A hand opening in the side of a robot's forearm is closed by a flat steel cover, and the joint has to keep out dust and hose water. From the centre of the opening, which is 112 × 38 mm with 14 mm corners, the cover measures 150 × 66 mm with 9 mm corners, is 3 mm thick and has M5 screws at (±66, ±24) mm. The forearm's face is flat but left as cast, the cover comes off for service, and 300 joints are made a year.

An as-cast face is too rough for a thin paper gasket, and milling it for an O-ring would add an operation. Soft nitrile sheet, 2 mm thick, fills the roughness. The screws squeeze it to about 1.7 mm, 15%, close to them. At about 3 MPa of stiffness, that squeeze pushes back with 0.45 MPa, or 6.3 N/mm on a 14 mm band. Over the 132 mm between the corner screws this would bow half the cover, 33 × 3 mm of steel, by about 1.6 mm, five times the squeeze. With those four alone, the middle of each long side would be left almost unpressed and wouldn't keep hose water out. So the gasket has two more screw holes, at (0, ±26) mm. They halve the span, which cuts the bow to about 0.1 mm and leaves 0.2 mm of squeeze, 10%, between screws. A 6 mm hole there leaves 4 mm of rubber on either side. The cover's designer is asked for 5.5 mm holes at the same two places, and the forearm's designer for M5 threads under them; the joint takes six screws, and without the middle two it won't seal. The joint still has to be tested with a hose.

The outline follows the cover and the window follows the opening. That leaves a band 19 mm wide at the ends and 14 mm along the sides. The screw holes are 6 mm, half a millimetre over the cover's, so that the rubber doesn't catch in the threads. Those in the corners keep 6 mm of rubber to the outer edge.

It is cut from sheet with one die.

CAD program (FreeCAD, mm):

```python
"""Cover gasket."""

import FreeCAD as App
import Part
from FreeCAD import Vector


def four(x, y):
    return [(x, y), (-x, y), (-x, -y), (x, -y)]


GASKET = 2
FOREARM_COVER = (150, 66)
FOREARM_HATCH = (112, 38)
FOREARM_COVER_SCREWS = four(66, 24) + [(0, 26), (0, -26)]  # the last two keep the long sides pressed


def prism(size, radius, start, end):
    """A block centred on Z, with its upright edges rounded."""
    box = Part.makeBox(size[0], size[1], end - start, Vector(-size[0] / 2, -size[1] / 2, start))
    upright = [e for e in box.Edges if e.BoundBox.ZLength > (end - start) / 2]
    return box.makeFillet(radius, upright)


outline = prism(FOREARM_COVER, 9, 0, GASKET)
window = prism(FOREARM_HATCH, 14, -1, GASKET + 1)
holes = [Part.makeCylinder(6 / 2, GASKET + 2, Vector(x, y, -1)) for x, y in FOREARM_COVER_SCREWS]

result = outline.cut([window] + holes)
Part.show(result)
```
